Design the housing that joins a robot's upper arm to its rolling forearm, 400 a year. The elbow axis is y, with x forward and z up. One reducer bears at y 17: 80 mm flange, twelve M3 screws on 74 mm, 37 × 7 mm bearing behind. The roll reducer's axis runs along x at z 50; it bears at x 57, with a 70 mm flange, eight M3 screws on 64 mm and a 32 × 7 mm bearing. It goes in with its belt pulley on, 29.8 mm across. The forearm turns from x 79 on.

The upper arm's fork passes at y −41 and 42. A 5 mm plate covers y −35, on M4 screws at (x, z) −55, 47; 22, 86; ±27, −28 and 4 mm pins at 0, −39 and −12, 86. A cover takes two M3 screws at z 92, y −31, x −36 and 52. Stop blocks need M4 threads at 60, 8 on y −40 and −50, 74 on y 40. Inside the box, a cable tie takes an M3 screw at −18, 28 and the earth wire an M4 screw at −35, 40. A 4 mm key, put in from below between this housing and the forearm, sets the forearm's zero. Peak torques are 54 and 18 N m.

Two reducers at right angles, with cables turning between them, call for a box with thick seats and thin sides. I sand-cast it in A356 and mill the seats; cutting so deep a pocket from solid would waste most of the block.

The box opens toward the side plate, where its round wall is about 5 mm thick. Behind the elbow reducer a 13 mm wall holds the bearing and gives the M3 screws 10 mm of thread. They carry 54 / 0.037 / 12 = 122 N each at peak.

The roll reducer sits in a round neck, 78 mm outside and 70 mm inside, so its wall is 4 mm. The neck ends at x 78, which leaves 1 mm to the forearm. Ahead of x 46 the casting runs out to y −40, and there the front stop block bears on solid metal. The top is milled down to z 92 beside the cover for its lip. The upper back corner is bevelled.

The part in FreeCAD (millimetres):

```python
"""Elbow."""

import math
import FreeCAD as App
import Part
from FreeCAD import Vector

UPPER_ARM = 230
ELBOW_OFFSET = 50
X, Y, Z = Vector(1, 0, 0), Vector(0, 1, 0), Vector(0, 0, 1)
STOCK = 2  # on the machined faces of castings
DRAFT = math.tan(math.radians(1.1))
LEAD_IN = 0.5
BEARING_FIT = 0.01  # one ring of a ball bearing sits this tight, and the other slides with this much play
PITCH = {3: 0.5, 4: 0.7}


def ring(diameter, count, first=0, centre=(0, 0)):
    turns = [math.radians(first + k * 360 / count) for k in range(count)]
    return [(centre[0] + diameter / 2 * math.cos(t), centre[1] + diameter / 2 * math.sin(t)) for t in turns]


def on_x(x, spots):
    return [Vector(x, y, z) for y, z in spots]


def on_y(y, spots):
    return [Vector(x, y, z) for x, z in spots]


def on_z(z, spots):
    return [Vector(x, y, z) for x, y in spots]


def wraps(circles, inset=0):
    """A string drawn anticlockwise round circles (u, v, r), r < 0 in a hollow: centre, radius, first and last angle of each arc."""
    circles = [(u, v, r - inset) for u, v, r in circles]
    ways = [math.atan2(b[1] - a[1], b[0] - a[0]) - math.acos((a[2] - b[2]) / math.dist(a[:2], b[:2]))
            for a, b in zip(circles, circles[1:] + circles[:1])]
    arcs = []
    for k, (u, v, r) in enumerate(circles):
        sweep = (ways[k] - ways[k - 1]) % math.tau if r > 0 else -((ways[k - 1] - ways[k]) % math.tau)
        arcs.append((u, v, r, ways[k - 1], ways[k - 1] + sweep))
    return arcs


def outline(circles, y, inset=0):
    arcs = [on_y(y, [(u + r * math.cos(t), v + r * math.sin(t)) for t in (a, (a + b) / 2, b)])
            for u, v, r, a, b in wraps(circles, inset)]
    edges = []
    for arc, following in zip(arcs, arcs[1:] + arcs[:1]):
        edges.append(Part.Arc(*arc).toShape())
        edges.append(Part.LineSegment(arc[2], following[0]).toShape())
    return Part.Wire(edges)


def drafted(circles, wide, narrow, inset=0):
    """A drafted prism along y."""
    ends = [outline(circles, wide, inset), outline(circles, narrow, inset + abs(narrow - wide) * DRAFT)]
    return Part.makeLoft(ends, True, True)


def pocket(circles, mouth, floor, inset=0, radius=3):
    """A drafted hollow along y, with a fillet round its floor."""
    hollow = drafted(circles, mouth, floor, inset)
    return hollow.makeFillet(radius, [e for e in hollow.Edges if abs(e.CenterOfMass.y - floor) < 0.01])


def posts(spots, r, root, tip):
    """Drafted bosses along y, of radius r at the tip, with their seams turned away from the elbow's axis."""
    height = abs(tip - root)
    bosses = []
    for p in on_y(root, spots):
        boss = Part.makeCone(r + height * DRAFT, r, height, p, Vector(0, -1, 0))
        boss.rotate(p, Y, math.degrees(math.atan2(-p.x, -p.z)))
        bosses.append(boss)
    return bosses


def drill(at, out, d, depth):
    return Part.makeCylinder(d / 2, depth, at, out * -1)


def tapped(at, out, size, depth):
    pilot = round((size - PITCH[size]) * 20) / 20
    return [tool for p in at for tool in (drill(p, out, size, depth), drill(p, out, pilot, depth + 3 * PITCH[size]))]


def reamed(at, out, d, depth):
    return [tool for p in at for tool in (drill(p, out, d, depth), drill(p, out, d - 0.2, depth + 1))]


def seat(at, out, d, depth):
    """A bored seat with a lead-in."""
    return [drill(at, out, d, depth), Part.makeCone(d / 2 + LEAD_IN, d / 2, LEAD_IN, at, out * -1)]


# thin ball bearings of ISO 15, sealed on both sides
B6805 = dict(outer=37, width=7)
B6804 = dict(outer=32, width=7)
SIZE_17 = dict(flange=80, bolts=74, length=27, count=12)
SIZE_14 = dict(flange=70, bolts=64, length=24, count=8)
BEARING_LIP = 1.5


def rim_spots(u, centre=(0, 0)):
    return ring(u["bolts"], u["count"], 180 / u["count"], centre)


def input_seat(b, at, out, wall, lip=BEARING_LIP):
    """An H7 seat in which the outer ring slides up to its shoulder."""
    return seat(at, out, b["outer"] + BEARING_FIT, b["width"]) + [
        drill(at - out * b["width"], out, b["outer"] - 2 * lip, wall - b["width"])]


TIE_SCREW = (-14, 0)  # where the screw of a tie stands


def tie_screws(ties):
    """For a harness that runs along z."""
    return [(x + TIE_SCREW[0], z) for x, z in ties]


ORIGIN_PIN = 4
HALF_WIDTH, SIDE_PLATE = 40, 5  # half the elbow's width with its side plate on, and that plate's thickness
OPEN_SIDE = SIDE_PLATE - HALF_WIDTH
UNIT_FACE = 44  # where the elbow reducer meets the upper arm
UNIT_WALL = 13  # behind the elbow reducer
J3 = (0, UPPER_ARM)
FAR_OUTLINE = [(0, 0, 58), (52, 158, -29), (*J3, 50), (-12, 150, 60)]
ELBOW_TOP, ELBOW_FRONT, NECK_END, NECK_RADIUS, ELBOW_STEP = 95, 68, 78, 39, 46
J4 = (0, ELBOW_OFFSET)
ELBOW_BACK = [(-42, 83, 12), (-48, 66, 17), (-50, 46, 13)]
ELBOW_OUTLINE = [(0, 0, 45.5), (ELBOW_FRONT - 8, 10, 8), (ELBOW_FRONT - 6, ELBOW_TOP - 6, 6), *ELBOW_BACK]
ELBOW_POCKET = [(0, 0, 40), (42, 10, 5), (42, 84, 5), (-42, 83, 6.5), (-48, 66, 11.5), (-50, 46, 7.5)]
ELBOW_DEEP = [(-48, 50, 6), (0, 0, -46), (42, 32, 4.5), (42, 84, 4.5), (-42, 83, 6), (-48, 66, 11)]
ELBOW_SCREWS, ELBOW_DOWELS = [(-55, 47), (22, 86), (-27, -28), (27, -28)], [(0, -39), (-12, 86)]
LIP_END, LIP_SEAT, HOOD_SCREWS = -24, 92, [(-36, -31), (52, -31)]
ROLL_SEAT, ELBOW_SEAT = 57, UNIT_FACE - SIZE_17["length"]
ELBOW_WALL, ELBOW_TIES, ELBOW_EARTH = ELBOW_SEAT - UNIT_WALL, [(-4, 28)], (-35, 40)
STOP = 13
STOP_SPOT = (60, 8)
STRAIGHT_STOP = -1
WALL_EDGE = wraps(FAR_OUTLINE)[2][4] + math.radians(STRAIGHT_STOP - 90)
STOP_OUT, STOP_ALONG = Vector(math.cos(WALL_EDGE), 0, math.sin(WALL_EDGE)), Vector(-math.sin(WALL_EDGE), 0, math.cos(WALL_EDGE))
FAR_STOP = STOP_OUT * (FAR_OUTLINE[2][2] + STOP / 2) + STOP_ALONG * 69 + Y * HALF_WIDTH
# for the key that sets the forearm's zero
NECK_NOTCH = Part.makeBox(1.5, ORIGIN_PIN, 9, Vector(NECK_END - 1.5, -ORIGIN_PIN / 2, ELBOW_OFFSET - NECK_RADIUS - 4))
ROLL_RIM_HOLES = tapped(on_x(ROLL_SEAT, rim_spots(SIZE_14, J4)), X, 3, 13)
ELBOW_HOLES = [
    *seat(Y * HALF_WIDTH, Y, SIZE_17["flange"], HALF_WIDTH - ELBOW_SEAT),
    *input_seat(B6805, Y * ELBOW_SEAT, Y, UNIT_WALL),
    *tapped(on_y(ELBOW_SEAT, rim_spots(SIZE_17)), Y, 3, 10),
    *tapped([FAR_STOP], Y, 4, 9),
    *tapped(on_y(ELBOW_WALL, [ELBOW_EARTH]), Y * -1, 4, 7.5),
    *tapped(on_y(OPEN_SIDE, ELBOW_SCREWS), Y * -1, 4, 8.5),
    *reamed(on_y(OPEN_SIDE, ELBOW_DOWELS), Y * -1, 4, 7),
    *tapped(on_y(ELBOW_WALL, tie_screws(ELBOW_TIES)), Y * -1, 3, 7),
    *tapped(on_y(-HALF_WIDTH, [STOP_SPOT]), Y * -1, 4, 9),
    *seat(on_x(NECK_END, [J4])[0], X, SIZE_14["flange"], NECK_END - ROLL_SEAT),
    *input_seat(B6804, on_x(ROLL_SEAT, [J4])[0], X, 12, 0.9),  # the pulley passes this shoulder
    *tapped(on_z(LIP_SEAT, HOOD_SCREWS), Z, 3, 6.5)]


def elbow_outside():
    neck = Part.makeCylinder(NECK_RADIUS, NECK_END - ELBOW_FRONT + 10, on_x(ELBOW_FRONT - 10, [J4])[0], X)
    halves = [drafted(ELBOW_OUTLINE, 0, HALF_WIDTH), drafted(ELBOW_OUTLINE, 0, -HALF_WIDTH)]
    return halves[0].fuse(halves[1]).fuse(neck).removeSplitter()


def elbow_room():
    room = drafted(ELBOW_POCKET, -HALF_WIDTH - STOCK, ELBOW_WALL)
    room = room.fuse(pocket(ELBOW_DEEP, ELBOW_WALL, HALF_WIDTH - 5, 0.7)).removeSplitter()
    spots = ELBOW_SCREWS + ELBOW_DOWELS + [(HOOD_SCREWS[0][0], 86), (FAR_STOP.x, FAR_STOP.z)]
    for post in posts(spots, 5, HALF_WIDTH - 4, -HALF_WIDTH - STOCK):
        room = room.cut(post)
    return room


part = elbow_outside().cut(elbow_room())
part = part.cut(Part.makeBox(ELBOW_STEP + 100, OPEN_SIDE + 100, 300, Vector(-100, -100, -100)))
part = part.cut(Part.makeBox(300, LIP_END + 0.5 + 100, 100, Vector(-100, -100, LIP_SEAT)))
part = part.cut(NECK_NOTCH)
for hole in ELBOW_HOLES + ROLL_RIM_HOLES:
    part = part.cut(hole)

result = part.removeSplitter()
Part.show(result)
```
